This is the base of the towing module on a driverless tug; 600 a year. Two towing pins stand on it in brackets. In an emergency stop a cart strikes one pin with 4.7 kN lengthwise, 167 above the base's upper face.

The datum is the module's middle, x across and y lengthwise. The walls leave 493 x 587 inside, with 20.5 corners. Cross ribs stand at y = ±105. Each bracket has M6 threads at x = ±82, y = 124 and 278, and the same toward the other end. M5 screws from below hold a spring guide at (0, ±232) and rods at (36, -232) and (-36, 232).

Spacers with 14 mm spigots stand on 426 x 520. Locating pins of 16 mm come up at (210, -190) and (-210, 150). A connector body 47 x 21 sits in the middle, on M4 screws at x = ±30. A circuit board needs M3 threads on 70 x 120 about (-95, 0).

The vehicle's deck lies 4 below.

The blow decides the plate. 4.7 kN at 167 mm is 785 N m. The bracket's two rows of screws are 154 apart, so one row is pulled up with 5.1 kN, about 2.6 kN a screw. Each row lies within 20 mm of a rib or an end wall, so the plate bends only over that short way. I still expect around 290 MPa near the screws, to be tested. S235 would yield, so this is S355, 4 mm thick.

The plate stays flat. It is laser-cut with its holes and the connector's window, welded to walls and ribs, and powder coated. It measures 492.9 x 586.9, which drops between the walls.

Spigot holes are 14.3, a close fit, because they place the module. Locating holes are 16.8, since those pins only lead it in. Bracket screws pass through 6.6 mm holes from below, and low button heads fit into the 4 mm above the deck.

The model, in FreeCAD:

```python
"""Module tray."""

import FreeCAD as App
import Part
from FreeCAD import Vector

MODULE_W = 496
MODULE_L = 590
MODULE_R = 22
MOUNT_X, MOUNT_Y = 213, 260  # four M8 on the deck
TRAY_T = 4
WALL_T = 1.5
PIN_Y = 232
HOOD = (47, 21)
COUPLER_HOLES = 60
LOCATORS = [(210, -190), (-210, 150)]
LOCATOR_D = 16
LOCATOR_PLAY = 0.8
BOARD_HOLES = (120, 70)
PIN_BOARD_AT = (-95, 0)
HAT_FOOT_YS = (-108, 46)
HAT_SCREW_X = 82
KEEPER_X = -36
SPACER_SPIGOT = 14
SIDES = (1, -1)
CORNERS = [(1, -1), (-1, -1), (1, 1), (-1, 1)]
CLEAR = {3: 3.4, 4: 4.5, 5: 5.5, 6: 6.6, 8: 9, 10: 11}  # clearance holes


def grid(dx, dy, at=(0, 0)):
    """The four corners of a hole pattern."""
    return [(at[0] + sx * dx / 2, at[1] + sy * dy / 2) for sx, sy in CORNERS]


def pair(place, dx=0, dy=0):
    return [(place[0] + s * dx / 2, place[1] + s * dy / 2) for s in SIDES]


def rounded_plate(width, length, radius):
    plate = Part.makeBox(width, length, TRAY_T, Vector(-width / 2, -length / 2, 0))
    return plate.makeFillet(radius, [e for e in plate.Edges if e.BoundBox.ZLength > TRAY_T / 2])


MOUNTS = grid(2 * MOUNT_X, 2 * MOUNT_Y)
COUPLER_SCREWS = pair((0, 0), COUPLER_HOLES)
HAT_FEET = [p for s in SIDES for y in HAT_FOOT_YS for p in pair((0, s * (PIN_Y + y)), 2 * HAT_SCREW_X)]
STEM_SCREWS = [(s * x, s * PIN_Y) for s in (-1, 1) for x in (0, KEEPER_X)]
PIN_BOARD_HOLES = grid(*BOARD_HOLES[::-1], PIN_BOARD_AT)

tray = rounded_plate(MODULE_W - 2 * WALL_T - 0.1, MODULE_L - 2 * WALL_T - 0.1, MODULE_R - WALL_T)
cuts = []
for places, d in ((MOUNTS, SPACER_SPIGOT + 0.3), (HAT_FEET, CLEAR[6]), (STEM_SCREWS, CLEAR[5]), (PIN_BOARD_HOLES, 3), (COUPLER_SCREWS, 4),
                  (LOCATORS, LOCATOR_D + LOCATOR_PLAY)):
    for x, y in places:
        cuts.append(Part.makeCylinder(d / 2, TRAY_T, Vector(x, y, 0)))
cuts.append(rounded_plate(HOOD[0] + 1, HOOD[1] + 1, 4))

result = tray.cut(cuts)
Part.show(result)
```
